We trim a small ROV with steel plates under its hull, changed by hand for fresh or sea water. This part holds them; 30 a year.

Datum: the plane of the hull rings' bottom flats, x aft from mid-length, z down. The rings span 290 mm. The two end rings have round sockets, 23 mm wide and 10 deep, at x ±127.5, with a 3 mm lock screw along x, 5.5 mm inside the flat.

Plates are 2.5 mm thick, on M4 × 25 button screws:
- bow, x −110, and stern, x 110: 4 to 8 plates, 70 × 24 mm, holes 44 mm apart;
- x −3: normally four plates, 118 × 100 mm, holes at −40, 0 and 40; two to six must clamp.

Heavy plates should hang as low as they can. The deck is at z 46.6, and with four large plates the screw heads must clear it by 5 mm. Ballast reaches about 1.9 kg. Sea water.

The steel should be the weight, not its holder, so the rail is PA12, close to neutral in water. Printing from nylon powder forms pegs and bosses in one piece, on edge so that the long bar warps less.

The bar is 290 × 36 × 13 mm, with 22.7 mm pegs, 9.5 mm long and pilot-drilled for the lock screws. Amidships a rounded boss drops to z 27.5. Four plates add 10 mm and the screw heads 2.2 mm, so 6.9 mm stays clear of the deck. The stern stack sits on a boss at z 23, the bow stack on the bar itself.

Plates change often, so all seven screws run in M4 heat-set inserts. One screw length has to serve every stack, which sets the depth of the holes. With two large plates the screw enters 20 mm, and the hole is 22 mm deep. With four small ones it enters 15 mm, in 16 mm. At the bow the bar is only 13 mm thick: the fore hole runs on 3 mm into the peg, and the aft one goes right through. There the screw's tip stands 2 mm out of the bar, still 10.5 mm short of the hull tube. Each end has a small counterbored hole.

CAD program (CadQuery, mm):

```python
"""Ballast rail."""

import cadquery as cq

M3_CLEAR = 3.4
M3_PILOT = 2.4
M4_CLEAR = 4.5
FLAT = 65  # axis to a ring's flat
FRAME_L = 290
RING_L = 35
RING_AT = (FRAME_L - RING_L) / 2
PEG_D = 22.7
PEG_L = 9.5
LOCK_R, LOCK_BORE, LOCK_DEPTH = 59.5, 6, 2.5
PEG_LEAD = 1
RAIL_T = 12
RAIL_CORNER = 1
KEEL_W, KEEL_T = 36, 13
PLATE_W = 24
PLATE_HOLES = 44
STACK_AT, STERN_SEAT = 110, 23  # the stern's stack hangs lower, on a boss
STACKS = [(-STACK_AT, KEEL_T, 6), (STACK_AT, STERN_SEAT, 4)]  # place, seat and number of the trim plates at bow and stern
SLAB_AT = -3
SLABS = 4
SLAB_HOLES, BELLY = (-40, 0, 40), 27.5  # four plates stay 9 above the deck, their screws 7
INSERT_D = 5
INSERT_L = 6
STACK_HOLE = 16
SLAB_HOLE = 22


def boss(x, centres, width, top):
    """A slot-shaped boss from the keel's top up to a seat."""
    return (
        cq.Workplane("XY", origin=(x, 0, KEEL_T))
        .slot2D(centres + width, width)
        .extrude(top - KEEL_T)
    )


BALLAST_SCREWS = [(x + s * PLATE_HOLES / 2, seat, n) for x, seat, n in STACKS for s in (-1, 1)] + [(SLAB_AT + x, BELLY, SLABS) for x in SLAB_HOLES]

pegs = (
    cq.Workplane("XY")
    .pushPoints([(-RING_AT, 0), (RING_AT, 0)])
    .circle(PEG_D / 2)
    .extrude(-PEG_L)
    .faces("<Z")
    .edges()
    .chamfer(PEG_LEAD)
)
lock_holes = (
    cq.Workplane("YZ", origin=(0, 0, LOCK_R - FLAT))
    .circle(M3_PILOT / 2)
    .extrude(FRAME_L / 2, both=True)
)

rail = (
    cq.Workplane("XY")
    .box(FRAME_L, KEEL_W, KEEL_T, centered=(True, True, False))
    .edges("|X")
    .fillet(RAIL_CORNER)
    .union(boss(SLAB_AT, SLAB_HOLES[-1] - SLAB_HOLES[0], KEEL_W - 4 * RAIL_CORNER, BELLY))
    .union(boss(STACK_AT, PLATE_HOLES, PLATE_W, STERN_SEAT))
    .union(pegs)
    .cut(lock_holes)
)

for end in ("<X", ">X"):
    rail = (
        rail.faces(end)
        .workplane(origin=(0, 0, RAIL_T / 2))
        .cboreHole(M3_CLEAR, LOCK_BORE, LOCK_DEPTH, 6)
    )

for level, depth in ((KEEL_T, STACK_HOLE), (STERN_SEAT, STACK_HOLE), (BELLY, SLAB_HOLE)):
    rail = (
        rail.copyWorkplane(cq.Workplane("XY", origin=(0, 0, level)))
        .pushPoints([(x, 0) for x, seat, _ in BALLAST_SCREWS if seat == level])
        .cboreHole(M4_CLEAR, INSERT_D, INSERT_L + 1, depth)
    )

result = rail
```
